Once pushed in from the rear, a 20 kg battery in a mobile robot must not hop at floor joints or slide sideways, yet it has to come out again without this part being loosened. The battery is 300 wide, 220 long and 160 high on a flat tray; from its centre, M6 threads lie under the tray at ±170 sideways, 55 ahead and 5 behind, and a foam pad of 200 x 30 x 6 goes between it and the part above. There are ribs at ±184 and a deck 221 mm over the tray. Sideways it pushes with about 20 N. Production is 300 a year.

I make a bridge that the battery slides under: a top-hat section of 2 mm DC01, laser cut, folded four times and zinced.

Its legs are also the side guides, so the inside width is 301 mm, half a millimetre free on each side. The inside height is 164.5. That leaves 4.5 over the battery for a 6 mm pad, which is squeezed by 1.5: enough to keep it from rattling, and little enough to push the battery through by hand.

The threads are 60 apart along the battery, so a 100 mm wide strap leaves 20 from hole centre to edge. A strap that wide also keeps the battery straight as it slides. The feet turn outward and end at 178, inside the ribs, with 6.6 mm holes that are reached from above.

CAD program (CadQuery, mm):

```python
"""Battery strap. The origin is under the strap's middle, on top of the tray and 25 ahead of the battery's centre; +y points to the rear."""

import cadquery as cq

CLEAR = {3: 3.4, 4: 4.5, 5: 5.5, 6: 6.6, 8: 9, 10: 11}  # ISO 273 medium

SEAM = 0.5
BATTERY = (300, 220, 160)
TRAY_T = 2
STRAP_W, STRAP_FOOT = 100, 28
PAD, PAD_SQUEEZE = (200, 30, 6), 1.5
STRAP_H = BATTERY[2] + PAD[2] - PAD_SQUEEZE


def hat(half, height, foot, t):
    """A top-hat section that stands on y = 0; half and height are its inside sizes."""
    near = [(-half - foot, 0), (-half, 0), (-half, height), (half, height), (half, 0), (half + foot, 0)]
    far = [
        (half + foot, t),
        (half + t, t),
        (half + t, height + t),
        (-half - t, height + t),
        (-half - t, t),
        (-half - foot, t),
    ]
    return near + far


result = (
    cq.Workplane("XZ")
    .polyline(hat(BATTERY[0] / 2 + SEAM, STRAP_H, STRAP_FOOT - SEAM, TRAY_T))
    .close()
    .extrude(STRAP_W / 2, both=True)
    # insides of the bends, then their outsides
    .edges("|Y and (not (<X or >X or <Z or >Z))")
    .fillet(TRAY_T)
    .edges("(|Y and (<Z or >Z)) and (not (<X or >X))")
    .fillet(2 * TRAY_T)
    # screw holes in the feet
    .copyWorkplane(cq.Workplane("XY", origin=(0, 0, TRAY_T)))
    .rarray(BATTERY[0] + 2 * 20, 2 * 30, 2, 2)
    .hole(CLEAR[6])
)
```
